Inside an office file's cover, the bare greyboard and the raw edge of the outer film have to be hidden. The film is turned over all outer edges, reaches 14 mm inward and stands 0.08 mm above the board. Shut, the cover measures 318 mm high, 285 mm deep and 80 mm across, and it opens flat through two creased hinges, 10,000 times in a dry office. The part must leave clear a 26.4 mm hole in the spine, two 40.4 x 10.4 mm slots in the front and four 4.2 mm rivet holes in the back, all of them punched after pasting. Yearly need: 2,000,000.

Paper glues well to board and is cut on a steel-rule die, so this is one sheet of grey paper, 0.2 mm thick. It runs through both hinges without a joint, which covers the scored creases as well as the three panels.

Its edge stops 4 mm short of the cover's edge all round, making it 310 mm high. There it is kept away from the rubbing on the shelf, and a narrow border of film shows. The film reaches 14 mm inward, so the paper laps it by 10 mm, enough to cover the raw edge even if the sheet is laid a little askew.

The paper lies on the board in the middle and steps up 0.08 mm onto the film. It takes that step when it is rolled down, so no forming is needed. The 10 mm lap is glued to what was the film's outer face, and polypropylene holds glue poorly unless it is corona-treated. The film must therefore be ordered treated on both faces, or the paper's edge will lift.

The model, in CadQuery:

```python
"""Liner. One sheet through both hinges; it lies on the board and steps up over the turn-ins."""

from math import radians, tan
import cadquery as cq

WIDTH, DEPTH, HEIGHT = 80, 285, 318
FILM, BOARD, PAPER = 0.08, 2.2, 0.2  # PP wrap, greyboard and its lining
COVER = FILM + BOARD + PAPER
BEVEL, CREASE_R = 5, 4.5  # each hinge is two scored creases with a flat at 45 degrees between; the crushed scores keep their thickness
TURN_IN, BORDER = 14, 4  # film turned over the edges, and the part of it that the liner leaves bare
EYELET_T = 0.4
EYELET_FLANGE = 2.4
EYELET_PLAY = 0.2
RING_D, RING_Z = 30, 97
SLOT_L, SLOT_W, SLOT_Y = 44, 14, 40
PITCH = 80
HOOK_R = 19
CROWN_L = 2
RIVETS = [(side * 29, y) for y in (8, 36) for side in (-1, 1)]  # along the height from its middle, and away from the spine from AXLE_Y
RIVET_HOLE = 4.2
AXLE_Y = SLOT_Y - HOOK_R - CROWN_L / 2
BACK = cq.Plane(origin=(-WIDTH / 2, 0, HEIGHT / 2), xDir=(0, 1, 0), normal=(1, 0, 0))
SPINE = cq.Plane(origin=(0, 0, HEIGHT / 2), xDir=(-1, 0, 0), normal=(0, 1, 0))
FRONT = cq.Plane(origin=(WIDTH / 2, 0, HEIGHT / 2), xDir=(0, 1, 0), normal=(-1, 0, 0))


def hole_for(size):
    return size - 2 * (EYELET_FLANGE - EYELET_T - EYELET_PLAY)


def punches():
    """The holes are punched at one stroke through the pasted cover."""
    back = (
        cq.Workplane(BACK)
        .pushPoints([(AXLE_Y + y, x) for x, y in RIVETS])
        .circle(RIVET_HOLE / 2)
        .extrude(COVER)
    )
    spine = (
        cq.Workplane(SPINE)
        .center(0, RING_Z - HEIGHT / 2)
        .circle(hole_for(RING_D) / 2)
        .extrude(COVER)
    )
    front = (
        cq.Workplane(FRONT)
        .pushPoints([(SLOT_Y, side * PITCH / 2) for side in (-1, 1)])
        .slot2D(hole_for(SLOT_L), hole_for(SLOT_W))
        .extrude(COVER)
    )
    return back.union(spine).union(front)


def fold(depth, end):
    """Corners of the shut cover in plan, at a depth under its outer face, from the back's fore edge to the front's."""
    x, inset = WIDTH / 2 - depth, BEVEL + depth * tan(radians(22.5))
    return [(-x, end), (-x, inset), (inset - WIDTH / 2, depth), (WIDTH / 2 - inset, depth), (x, inset), (x, end)]


def block(depth, edge):
    """All that the shut cover encloses at a depth under its outer face, with the creases rounded."""
    return (
        cq.Workplane("XY", origin=(0, 0, edge))
        .polyline(fold(depth, DEPTH - edge))
        .close()
        .extrude(HEIGHT - 2 * edge)
        .edges("|Z and (not >Y)")
        .fillet(CREASE_R - depth)
    )


def layer(depth, thickness, edge):
    """A sheet round back, spine and front, at a depth under the outer face, and short of the cover's edges by edge."""
    return block(depth, edge).cut(block(depth + thickness, edge))


result = (
    layer(FILM + BOARD, PAPER, TURN_IN)
    .union(layer(2 * FILM + BOARD, PAPER, BORDER))
    .cut(layer(COVER, PAPER, TURN_IN + PAPER))
    .cut(punches())
)
```
